A laser scanner at the front of a show robot needs a foot that lifts it 16 mm, so that its window clears what else stands on the deck. The foot is in plain sight. All sizes in mm from the scanner's axis.

- Above: the scanner's base, 106 square with slightly bowed sides and round corners, 0.8 kg, with four M5 threads 10 deep on a 64 square.
- Below: a 2 mm sheet deck with 5.5 holes on the same square, and two 4.6 holes at y ±40 that are free for locating. Screws come from under the deck.
- The foot must not show beyond the scanner's base.
- The screws are tightened to 1 N m.
- The robot is carried by hand, so mass counts.
- Five are needed a year, for dry halls.

At five a year a visible shape with bowed sides is cheapest printed, and nylon powder gives it without support marks. I use grey PA12.

The outline follows the scanner's at 102 mm, so it stays about 2 mm inside the base. To save mass the block is hollow from below, with a 3 mm top, 3 mm walls and four 3 mm ribs that cross at the screws. The open side also lets the loose powder out.

The screws pass right through, so their clamping must not crush the plastic. At 1 N m an M5 pulls about 1 kN. Each has a 14 mm boss the full 16 mm high, and at its foot the pressure is about 8 MPa. An M5 x 25 goes through 2 mm of deck and 16 mm of plinth and enters the scanner by 7 mm.

Two 4 mm pegs, 2 mm long, drop into the deck's spare holes and hold the plinth in place while the screws are started.

The part in build123d (millimetres):

```python
"""Plinth."""

from build123d import *

LOW = Align.CENTER, Align.CENTER, Align.MIN
HIGH = Align.CENTER, Align.CENTER, Align.MAX
CLEAR = {3: 3.4, 4: 4.5, 5: 5.5, 6: 6.6}  # clearance holes
LEAD_IN = 0.5
SHEET = 2
PLINTH, PLINTH_H, PLINTH_WALL = (102, 4, 22), 16, 3
SCANNER_SCREWS = 64
PEG_D = 4
PLINTH_PEGS = 80


def cushion(size, bow, radius, inset=0):
    """A square with bowed sides and round corners."""
    half, corner = size / 2 - inset, size / 2 - inset - bow
    with BuildSketch() as outline:
        with BuildLine():
            for turn in range(0, 360, 90):
                ThreePointArc(*[Vector(p).rotate(Axis.Z, turn) for p in ((corner, -corner), (half, 0), (corner, corner))])
        make_face()
        fillet(outline.vertices(), radius - inset)
    return outline.sketch


with BuildPart() as plinth:
    extrude(cushion(*PLINTH), amount=PLINTH_H)
    chamfer(plinth.edges().group_by(Axis.Z)[-1], LEAD_IN)
    with BuildSketch():  # hollow below, with ribs and bosses
        add(cushion(*PLINTH, PLINTH_WALL))
        with GridLocations(SCANNER_SCREWS, 0, 2, 1):
            Rectangle(PLINTH_WALL, PLINTH[0], mode=Mode.SUBTRACT)
        with GridLocations(0, SCANNER_SCREWS, 1, 2):
            Rectangle(PLINTH[0], PLINTH_WALL, mode=Mode.SUBTRACT)
        with GridLocations(SCANNER_SCREWS, SCANNER_SCREWS, 2, 2):
            Circle(7, mode=Mode.SUBTRACT)
        with GridLocations(0, PLINTH_PEGS, 1, 2):
            Circle(PEG_D, mode=Mode.SUBTRACT)
    extrude(amount=PLINTH_H - PLINTH_WALL, mode=Mode.SUBTRACT)
    with GridLocations(SCANNER_SCREWS, SCANNER_SCREWS, 2, 2):
        Cylinder(CLEAR[5] / 2, PLINTH_H, align=LOW, mode=Mode.SUBTRACT)
    with GridLocations(0, PLINTH_PEGS, 1, 2):
        Cylinder(PEG_D / 2, SHEET, align=HIGH)
    chamfer(plinth.edges().group_by(Axis.Z)[0], LEAD_IN)

result = plinth.part
```
